This plate is the left half of an animatronic head's spine, from muzzle to neck. Five a year, used indoors.

Positions are (back, up) in mm from the cheek bracket's top front corner.

- Bulkhead and bracket, all at 17 back: M4 at heights −15, −46, −77; a driver for the far side's screws passes at −6, −37, −68; 3 mm dowels at −26, −57.
- Jaw bearing, 10 mm outside, 3 wide, its flange on the plate's outer face: (17,−110), 190 N.
- Lip pivot bushes, 6 mm outside: (−32.5,−54), (−32.5,−91).
- Nose M4 (−97.5,−69); buffer M4 (−2.5,−105).
- Lip bridge: M4 (42.5,−4.5), M3 (53,−4.5). Servo bars: M3 (32.5,−42), (80.5,−42).
- Neck plate, flat outside: dowels (84,−19), (123.5,−19.5), 540 N; M3 (84,−6), and (97.5,−6), which goes on into the switch plate inside; bolt tip (115,−19).
- Box, under the neck plate: M3 (103.5,−19), (109.5,−13).
- Lamp, 3 mm: (122,−7.3).

The jaw drive sweeps through from −21 to −1 back, −8.9 to −98 up, but above −11 only from −17.5 to −6.5 back. A ball cup enters the inner face by 0.6 at (66.5,−16). Stay within −125 to 135 back, −125 to 10 up.

Almost everything here is a hole in one plane, so I laser-cut the plate from 3 mm 6061-T6. The thickness equals the jaw bearing's width. The front neck dowel presses 540 N on 3 x 3 mm, or 60 MPa.

A laser edge is too rough for bearings, so their seats, the bush holes and the dowel holes are reamed, each with a small lead-in. The two dowel holes at 17 back are reamed together with bulkhead and bracket. The box screws are countersunk, because the neck plate lies over them.

The large window clears the jaw drive. Above and below it the plate thins to about 3 mm. I accept that, since jaw bearing, buffer and neck lie behind these places and they carry only the muzzle. A second window lets the ball cup turn. Two more, in the muzzle and below the servo bars, save weight. The muzzle's upper outer edge is bevelled on the mill.

The part in CadQuery (millimetres):

```python
"""Left side plate."""

import math
import cadquery as cq

LEFT, RIGHT = -1, 1
PLATE = 3
CLEAR = {2.2: 2.4, 3: 3.4, 4: 4.5}
SINK = {2.2: 4.4, 3: 6.8, 4: 9}  # countersinks for ISO 7050 and ISO 10642
LEAD_IN = 0.3
PRESS = 0.01  # press fit of ball bearings, off the hole; each also has a flange or a shoulder
DOWEL = 3  # ISO 2338
DOWEL_PRESS, DOWEL_SLIP = DOWEL - 0.02, DOWEL + 0.02
SIDE_OUTLINE = [
    (-33, -8.5, 0.5), (-33, -49.5, 2.5), (-80, -48.5, 10), (-95, -52.5, 3.5), (-96, -63, 4.5), (-105.5, -63, 4.5),
    (-110.5, -56, 1), (-119, -61.5, 0.6), (-115, -63, 0.6), (-115, -68, 5), (-90, -91, 25), (-62, -94.5, 60),
    (-39, -94.5, 6), (-12, -116.5, 2),
    (33, -118.5, 12), (98, -54, 12), (103, -24, 3), (128, -24, 3),
    (128, -5, 2), (46, 12.2, 320)]
MUZZLE_WINDOW = [(-91, -55, 2), (-91, -87, 3), (-36, -88, 2), (-36, -56.5, 1.5)]
YOKE_WINDOW = [
    (-27, -11, 3), (-27, -103, 5), (-12, -103, 3), (-9.5, -100, 2),
    (23, -100, 4), (23, -85, 3), (8, -85, 2),  # below the cheek bracket
    (8, -9.5, 2), (-4, -9.5, 1.5), (-6, -7.3, 1.5), (-16.5, -7.3, 1.5), (-19.5, -10.5, 1.5)]
SERVO_WINDOW = [(35, -9, 2), (35, -30, 2), (79, -30, 2), (79, -9, 2)]
LIGHTENING_WINDOW = [(36, -46, 4), (36, -102, 4), (74, -64, 4), (74, -46, 4)]
BEVEL = [(-55, -49), (-82, -50.8), (-95, -53.6)]  # where the muzzle's upper bevel runs out on the outer face
FOOT_X = 17
FOOT_Z = {RIGHT: (-6, -37, -68), LEFT: (-15, -46, -77)}  # staggered, so that a driver passes the other side
FOOT_HOLES = sorted(FOOT_Z[LEFT] + FOOT_Z[RIGHT])
FRAME_DOWELS = (-26, -57)  # reamed through bulkhead, side plate and cheek bracket together, so that the jaw's bearings are in line
SPARE_HOLE = (71, -5)
BUFFER = (-2.5, -105)
JOURNAL = 6
SMALL_BEARING = (JOURNAL, 10, 3)
JAW_PIVOT = (17, -110)
POST_X, BELLCRANK_Z, LEVER_Z = -32.5, -54, -91
PIVOT_BUSH = 6
NOSE = (-97.5, -69)
LIP_X = 66.5
LIP_TOP = -21.5
LIP_FLANGE = (-8.5, -11)
LIP_HOLES_X = (-34, 14)
BRIDGE_SCREWS = ((42.5, -4.5, 4), (53, -4.5, 3))
BAR_SCREW = 9.5
BAR_TOP = LIP_TOP + LIP_FLANGE[1]
NECK_SCREWS = ((84, -6), (97.5, -6))
NECK_HOLES = ((115, -19), (133, -19))
NECK_DOWELS = ((84, -19), (123.5, -19.5))
LAMP = (122, -7.3)
LAMP_D = 3
BOX_SCREWS = ((103.5, -19), (109.5, -13))


def outline(corners):
    """A closed wire through corners (x, y, radius)."""
    points = [cq.Vector(x, y) for x, y, _ in corners]
    wire = cq.Workplane("XY")
    for i, (_, _, radius) in enumerate(corners):
        corner = points[i]
        back = (points[i - 1] - corner).normalized()
        ahead = (points[(i + 1) % len(points)] - corner).normalized()
        half = back.getAngle(ahead) / 2
        start = corner + back * (radius / math.tan(half))
        middle = corner + (back + ahead).normalized() * (radius / math.sin(half) - radius)
        end = corner + ahead * (radius / math.tan(half))
        wire = wire.lineTo(start.x, start.y) if i else wire.moveTo(start.x, start.y)
        wire = wire.threePointArc((middle.x, middle.y), (end.x, end.y))
    return wire.close()


def side_holes():
    """Holes of a side plate: place, kind, size."""
    return [
        (NOSE, "clear", 4), (BUFFER, "tap", 4), (JAW_PIVOT, "ream", SMALL_BEARING[1] - PRESS), (LAMP, "drill", LAMP_D),
        *[((POST_X, z), "ream", PIVOT_BUSH) for z in (BELLCRANK_Z, LEVER_Z)],
        *[((FOOT_X, z), "clear", 4) for z in FOOT_HOLES],
        *[((FOOT_X, z), "ream", DOWEL_SLIP) for z in FRAME_DOWELS], *[(place, "ream", DOWEL_PRESS) for place in NECK_DOWELS],
        (NECK_HOLES[0], "clear", 4),  # room for the tip of the neck's bolt
        *[((x, z), "clear", d) for x, z, d in BRIDGE_SCREWS],
        *[((LIP_X + x, BAR_TOP - BAR_SCREW), "clear", 3) for x in LIP_HOLES_X],
        (SPARE_HOLE, "tap", 3), (NECK_SCREWS[0], "tap", 3), (NECK_SCREWS[1], "clear", 3),
        *[(place, "sink", 3) for place in BOX_SCREWS]]


def drilled(plate, holes):
    """Through holes (place, kind, size) from the top face."""
    plate = plate.faces(">Z").workplane(origin=(0, 0, PLATE))
    for place, kind, d in holes:
        spot = plate.pushPoints([place])
        if kind == "sink":
            plate = spot.cskHole(CLEAR[d], SINK[d], 90)
        elif kind == "ream":
            plate = spot.cskHole(d, d + 2 * LEAD_IN, 90)
        else:
            plate = spot.hole(CLEAR[d] if kind == "clear" else d)
    return plate


def side_blank():
    blank = outline(SIDE_OUTLINE).extrude(PLATE)
    for window in (MUZZLE_WINDOW, YOKE_WINDOW, SERVO_WINDOW, LIGHTENING_WINDOW):
        blank = blank.cut(outline(window).extrude(PLATE))
    return blank


def make_left_side_plate():
    plate = side_blank()
    for a, b in zip(BEVEL, BEVEL[1:]):
        run = cq.Vector(*b) - cq.Vector(*a)
        plate = plate.cut(
            cq.Workplane(cq.Plane(origin=(*a, PLATE), xDir=(0, 0, -1), normal=run))
            .polyline([(0, 0), (0, -PLATE), (PLATE, -PLATE)])
            .close()
            .extrude(run.Length + 1)
        )
    return drilled(plate, side_holes())


result = make_left_side_plate()
```
